The thumb button of a snap-off knife first unlocks the blade, then slides it. Datum: lock's middle, centre line, top of the channel's lips; mm.

- Handle slot: 14.2 wide, face 7.1 up at the rear, 5.3 at the front. With the blade fully back, its rear end crosses the centre line 19.8 behind, slanted 30° and nearer to you on the right.
- Lips: flat from 4 to 5.5 off centre. The right one is notched to 5.4, every 8, each notch 3.6 long.
- Carrier under you, top 0.8 up: four posts 7.4 ahead and behind, outer faces 3.3 off centre, 2.2 long, with 0.7 barbs from 4.1 to 5.2 up. Drive dogs 6.2 ahead and behind, 2.6 wide, tops 3.4 up. Guide blocks from 1.3 to 3.45 left.
- Pawl pin: 2 across, 3.8 right, top 2.3 up, sprung rightward with 1.2 to 2.4 N. Draw it at least 1.5 left when you shift 2.2 either way.
- Blade: 18 wide, top 0.95 down, its slanted rear edge 7.3 ahead at the right corner and 17.7 at the left. When changed, it tilts up about 19° on that edge, off the carrier's peg.

The thumb, perhaps gloved, pushes with up to 15 N and presses down as well. 500,000 a year.

Acetal keeps friction low on the steel lips. The button is 37 x 13.5 mm, with 0.35 mm a side in the slot, and has eleven cross ribs for the thumb.

A V with 40 degree slopes is cut into the right inner wall. A shift of 2.2 mm draws the pin 2.2 x tan 40° = 1.85 mm, and the spring centres the button again afterwards. At the end of that shift a central rib, 8 mm long, meets a dog. The windows for the barbs are 7.2 mm long, so the barbs never reach their ends and carry none of the push.

The thumb acts about 8 mm above the cam and would tip the button forward. Three runners therefore slide on the lips, 0.1 mm above them. They reach 13 mm ahead on the right and 17 on the left, and leave a gap on the right for the pawl's tooth. Ramped ends carry them over the notches.

Ahead of 6.5 mm the underside is 1.2 mm higher, to make room for the tilting blade. At 19° the blade comes within about 0.1 mm of it; with the button drawn back 2.2 mm, 0.8 mm is left.

The part in CadQuery (millimetres):

```python
"""Button. x runs to the right, y ahead and z up; z = 0 lies 1.4 below the top of the channel's lips, the brief's datum."""

from math import cos, radians, tan
import cadquery as cq

SHEET = 0.8
TRACK_H = 2.7
STEP = 0.75
ROOF_Z = TRACK_H / 2
LIP_Z = ROOF_Z - STEP
DRAFT = 1
SLIDE_DRAFT = 0.6
POST_Y = 7.4
POST_L = 2.2
POST_Z = 6.6
BARB_Z = 5.5
PLAY = 0.1
PIN_X = 3.8
PIN_D = 2
UNLOCK, CAM_ANGLE, CAM_X, CAM_L = 2.2, 40, 2.65, 7.8  # the button's lost motion, and its V cam
BUTTON_L, BUTTON_W, BUTTON_R, BUTTON_Y = 37, 13.5, 6, 2.3
BUTTON_Z, BUTTON_TOP, BUTTON_ROOF, WALL_X = 2.3, 10.7, 2.5, 3.55
RELIEF_Y, RELIEF_Z = 6.5, 3.5  # room under the button's nose to tilt the blade off the peg
RUNNER_X, RUNNER_W, RUNNER_RAMP = 4.8, 1.2, 1  # the button rides on the lips, so that the thumb cannot tip it
RUNNERS = [(-1, -13, 17), (1, -13, -4), (1, 4, 13)]  # rows of side, from y and to y, clear of the pawl's tooth and of the blade as it tilts off the peg
DRIVER_X, DRIVER_W, DRIVER_L = -0.3, 1.8, 8  # the rib under the button that meets the dogs
RIBS, RIB_PITCH, RIB_L, RIB_R, RIB_H = 11, 2.6, 12.2, 1.1, 0.55


def flared_block(plane, length, width, height, draft):
    """A rectangular block that widens by the draft angle as it rises from its plane."""
    flare = 2 * height * tan(radians(draft))
    return (
        cq.Workplane(plane)
        .rect(length, width)
        .workplane(offset=height)
        .rect(length + flare, width + flare)
        .loft(ruled=True)
    )


def button_windows(side):
    """The two windows in one side of the button; the barbs never reach their ends."""
    plane = cq.Plane(
        origin=(side * (WALL_X - 0.2), POST_Y, (BARB_Z + POST_Z) / 2),
        xDir=(0, 1, 0),
        normal=(side, 0, 0),
    )
    window = flared_block(plane, POST_L + 2 * UNLOCK + 0.6, POST_Z - BARB_Z + 0.1, 5, DRAFT / 2)
    return window.union(window.mirror("XZ"))


def button_body():
    """The outside of the button, with its thumb ribs."""
    z = BUTTON_TOP + RIB_H - RIB_R
    rib_ends = (
        cq.Workplane("XZ", origin=(0, 0, z))
        .slot2D(RIB_L, 2 * RIB_R + 0.1)
        .extrude(BUTTON_L, both=True)
    )
    ribs = (
        cq.Workplane("YZ", origin=(0, BUTTON_Y, z))
        .rarray(RIB_PITCH, 1, RIBS, 1)
        .circle(RIB_R)
        .extrude(BUTTON_W, both=True)
        .intersect(rib_ends)
    )
    outline = cq.Sketch().rect(BUTTON_W, BUTTON_L).vertices().fillet(BUTTON_R).reset()
    return (
        cq.Workplane("XY", origin=(0, BUTTON_Y, BUTTON_Z))
        .placeSketch(outline)
        .extrude(BUTTON_TOP - BUTTON_Z, taper=DRAFT)
        .faces(">Z")
        .edges()
        .fillet(1)
        .union(ribs)
    )


slope, depth = tan(radians(CAM_ANGLE)), BUTTON_TOP - BUTTON_ROOF - BUTTON_Z
apex = PIN_X + PIN_D / 2 / cos(radians(CAM_ANGLE)) + 0.02
mouth, rear, front = (apex - CAM_X) / slope, BUTTON_Y - BUTTON_L / 2 + 3, BUTTON_Y + BUTTON_L / 2 - 3
cam = [(WALL_X, CAM_L / 2), (CAM_X, CAM_L / 2), (CAM_X, mouth)]  # either slope of its V draws the pawl out of the notch
sole = LIP_Z + SHEET + PLAY

plan = (
    cq.Sketch()
    .polygon(
        [
            (-WALL_X, front),
            (-WALL_X, rear),
            (WALL_X, rear),
            *[(x, -y) for x, y in cam],
            (apex, 0),
            *cam[::-1],
            (WALL_X, front),
            (-WALL_X, front),
        ]
    )
    .vertices("<Y or >Y")
    .fillet(1.5)
    .reset()
)
cavity = (
    cq.Workplane("XY", origin=(0, 0, BUTTON_Z))
    .placeSketch(plan)
    .extrude(depth, taper=SLIDE_DRAFT)
)

# the rib also keeps pawl and spring down
driver = flared_block(
    cq.Plane(origin=(DRIVER_X, 0, BUTTON_Z)), DRIVER_W, DRIVER_L, depth + 0.5, SLIDE_DRAFT
)

relief = cq.Workplane("XY", origin=(-BUTTON_W, RELIEF_Y, 0)).box(
    2 * BUTTON_W, 30 - RELIEF_Y, RELIEF_Z, centered=False
)

button = button_body().cut(cavity).union(driver).cut(relief)

for side, y0, y1 in RUNNERS:  # ramped at both ends, to ride over the notches
    runner = (
        cq.Workplane("YZ", origin=(side * RUNNER_X, 0, 0))
        .polyline(
            [
                (y0, RELIEF_Z),
                (y0, BUTTON_Z),
                (y0 + RUNNER_RAMP, sole),
                (y1 - RUNNER_RAMP, sole),
                (y1, BUTTON_Z),
                (y1, RELIEF_Z),
            ]
        )
        .close()
        .extrude(RUNNER_W / 2, both=True)
    )
    button = button.union(runner)

result = button.cut(button_windows(-1)).cut(button_windows(1))
```
